This is the floor that ties a small wooden toy tank together. Datum: x forward and y left from the hull's centre, in mm.

- Two upright hull sides, inner faces at y = ±35, 2.5 thick. Each has slots 10.2 x 2.6 at x = 46, -26 and -70. The sides end at x = -86.
- In front, a sloping plate comes to x = 59.5.
- Two turret sides, 2.5 thick and 59 long, stand on top at y = ±23.25. Each has a downward tab 10 long at x = -12.5.
- A battery holder above and a motor mount below share two 2.3 mm screws at x = -59.5, y = ±15.3.
- Two leads, 1.5 mm each, must pass down near a rear corner.
- A child's lean puts 25 N on each turret side.
- Children build it with a screwdriver and no glue. 20,000 a year, indoor use.

Everything here is flat and at right angles, so one laser-cut sheet of 2.5 mm plywood does it, and it suits the 2.6 mm slots. The plate is 145.3 mm long and stops 0.2 mm short of the front plate.

Six tabs enter the sides. The four at x = 46 and -26 have an open slit 1.6 mm wide, into which a 2.3 x 6 tapping screw bites; the two at the stern only locate. All tabs end 0.2 mm under the sides' outer faces, so a screw's head pulls the joint tight, and their corners have a 0.5 mm lead-in.

The leads need 3 mm side by side, so their hole is 3.4 mm. I cut one in both rear corners. The plate is then symmetrical, and a child can't fit it wrong face up.

With 25 N on each turret side, 13 mm in from the hull side, the bending is about 6 MPa over the turret's length, less the slot.

The part in CadQuery (millimetres):

```python
"""Deck."""

import cadquery as cq

PLY = 2.5  # set to each batch's measured sheet; slots and tabs follow
SLOT_W, TAB_PLAY = PLY + 0.1, 0.2
TAB_H = PLY - 0.2  # ends under the face, so the screw's head draws the joint tight
HULL_TAB = 10
TAB_LEAD_IN = 0.5
SCREW_L = 6
SCREW_HOLE = 2.5
SLIT_W, SLIT_L = 1.6, SCREW_L + 0.6
HULL_HALF = 35  # inside
STERN_X = -86
DECK_FRONT, DECK_TABS_X, DECK_R = 59.3, (46, -26), 3
STERN_TAB_X = -70  # a third tab, without a screw
LEAD_HOLE_D, LEAD_HOLE_X, LEAD_HOLE_Y = 3.4, -81, 31
TURRET_REAR = -42
TURRET_FRONT = 17
TURRET_HALF = 22
TURRET_X = (TURRET_REAR + TURRET_FRONT) / 2
MOUNT_SCREW_Y = 15.3
HOLDER_X = -59.5


def tab_pair(length, reach):
    """A strip along y whose two ends are tabs with a lead-in."""
    return (
        cq.Workplane("XY")
        .rect(length, 2 * reach)
        .extrude(PLY)
        .edges("|Z")
        .chamfer(TAB_LEAD_IN)
    )


deck = (
    cq.Workplane("XY")
    .center((STERN_X + DECK_FRONT) / 2, 0)
    .rect(DECK_FRONT - STERN_X, 2 * HULL_HALF)
    .extrude(PLY)
    .edges("|Z and <X")
    .fillet(DECK_R)
)

tabs = tab_pair(HULL_TAB, HULL_HALF + TAB_H)
for x in (*DECK_TABS_X, STERN_TAB_X):
    deck = deck.union(tabs.translate((x, 0, 0)))

slit_y = HULL_HALF + PLY - SLIT_L / 2
slits = (
    cq.Workplane("XY")
    .pushPoints([(x, way * slit_y) for x in DECK_TABS_X for way in (-1, 1)])
    .rect(SLIT_W, SLIT_L)
    .extrude(PLY)
)
slots = (
    cq.Workplane("XY")
    .pushPoints([(TURRET_X, way * (TURRET_HALF + PLY / 2)) for way in (-1, 1)])
    .rect(HULL_TAB + TAB_PLAY, SLOT_W)
    .extrude(PLY)
)
lead_holes = (
    cq.Workplane("XY")
    .pushPoints([(LEAD_HOLE_X, -LEAD_HOLE_Y), (LEAD_HOLE_X, LEAD_HOLE_Y)])
    .circle(LEAD_HOLE_D / 2)
    .extrude(PLY)
)
screw_holes = (
    cq.Workplane("XY")
    .pushPoints([(HOLDER_X, -MOUNT_SCREW_Y), (HOLDER_X, MOUNT_SCREW_Y)])
    .circle(SCREW_HOLE / 2)
    .extrude(PLY)
)

result = deck.cut(slits).cut(slots).cut(lead_holes).cut(screw_holes)
```
